- Corner post of the stand under a CNC router; 800 a year.
- Heights from the post's lower end: a caster plate, 100 wide, closes the bottom at 0. A cap, 100 x 100, closes the top at 502.
- Cross tubes, 100 wide, meet one side face at 0 to 100 and at 452 to 512, the upper one also meeting the cap.
- A pad, 100 x 100, for a lengthwise rail sits on the neighbouring face, centred at 107.
- Load: 2.1 kN downward if the machine rocks on two feet. The drive's hardest pull adds 640 N lengthwise at the top, where no upper rail helps.
- Indoors, in wood dust.

The lengthwise push decides the section, because the post stands as a cantilever above the rail's pad. The free height is 502 - 157 = 345 mm, so the moment is 640 x 0.345 = 220 N m.

A 100 x 100 x 2.5 box tube in S235 sees about 7 MPa from that and bends about 0.03 mm. It also matches the 100 mm width of every piece welded to it. A solid bar or an open section would be heavier or would twist more.

The post is sawn square to 502 mm and has no holes: the caster, foot bolt and rail all thread into the plates welded around it. It is powder coated with its frame.

The part in CadQuery (millimetres):

```python
"""Stand leg, upright along z. The origin is at mid-length: the brief's height 0 is z = -251 here."""

import cadquery as cq

STAND_H = 605
LEG = 100
STAND_WALL = 2.5
STAND_R = 6
CAP_T = 10
CASTER_H = 85
CASTER_PLATE_T = 8
LEG_Z = CASTER_H + CASTER_PLATE_T
LEG_L = STAND_H - CAP_T - LEG_Z


def box_tube(plane, w, h, wall, radius, length):
    outer = cq.Workplane(plane).box(w, h, length).edges("|Z").fillet(radius)
    inner = (
        cq.Workplane(plane)
        .box(w - 2 * wall, h - 2 * wall, length)
        .edges("|Z")
        .fillet(radius - wall)
    )
    return outer.cut(inner)


def make_stand_leg():
    return box_tube("XY", LEG, LEG, STAND_WALL, STAND_R, LEG_L)


result = make_stand_leg()
```
